Three hinges carry the lid of a trunk, and this is the half that stays on the back wall. The pin is 4 mm in diameter and its axis lies 3.75 mm out from the flat packer that the leaf is fixed to. The lid's half has two knuckles, each 11.5 mm long, centred 6.25 mm to the right of the hinge's middle and 18.25 mm to the left, seen from behind the trunk; this half fills the spaces between and beside them, within 48 mm overall. Below the axis there is room for a leaf 60 mm wide and 100 mm long on 9 mm plywood. Luggage on the lid can press the pin down with 167 N a hinge. It may get wet. Yearly: 600.

The knuckles have to interleave with the other half, so this leaf has two as well, 11.5 mm long, with 0.5 mm between neighbours and 1 mm at the hinge's middle. They are curled from the leaf itself, which saves a weld.

I use S355 steel, 1.5 mm thick. The curl has an inside radius of 2.25 mm, so the 4 mm pin runs with 0.5 mm of play, and 1.5 + 2.25 puts the axis at the required 3.75 mm. The pin's load acts 3 mm from the middle of the sheet: 167 x 3 / (23 x 1.5²/6) = 58 MPa where the curls start, far below yield.

The leaf is 48 mm wide and reaches 42 mm down to a rounded end. Three 4.2 mm rivet holes form a triangle, two near the pin and one 34 mm below, to resist twisting. It is laser cut, curled, tumbled and painted.

CAD program (CadQuery, mm):

```python
"""Body leaf. From the hinge's middle, y runs down the wall from the pin's axis, z out from the packer and x to the left, seen from behind the trunk."""

import cadquery as cq

RIVET_HOLE = 4.2
PIN_D = 4
RUNNING = 0.5
LEAF_W = 48
LEAF_L = 42
LEAF_T = 1.5
CURL_R = (PIN_D + RUNNING) / 2
BODY_LEAF_RIVETS = [(-15, 13), (15, 13), (0, 34)]

KNUCKLES, KNUCKLE_L = [(-LEAF_W / 2, 0), (RUNNING, 0)], LEAF_W / 4 - RUNNING

plate = (
    cq.Workplane("XY")
    .moveTo(-LEAF_W / 2, 4.2)
    .lineTo(LEAF_W / 2, 4.2)
    .lineTo(LEAF_W / 2, 26)
    .sagittaArc((0, LEAF_L), -4.5)
    .sagittaArc((-LEAF_W / 2, 26), -4.5)
    .close()
    .extrude(LEAF_T)
    .faces(">Z")
    .workplane(origin=(0, 0, 0))
    .pushPoints(BODY_LEAF_RIVETS)
    .hole(RIVET_HOLE)
)

knuckles = cq.Workplane("XZ").pushPoints(KNUCKLES).rect(KNUCKLE_L, LEAF_T, centered=False)
tabs = knuckles.extrude(-5)

curls = (
    cq.Workplane("XZ")
    .pushPoints(KNUCKLES)
    .rect(KNUCKLE_L, LEAF_T, centered=False)
    .revolve(270, (0, LEAF_T + CURL_R), (-1, LEAF_T + CURL_R))
)

result = plate.union(tabs).union(curls)
```
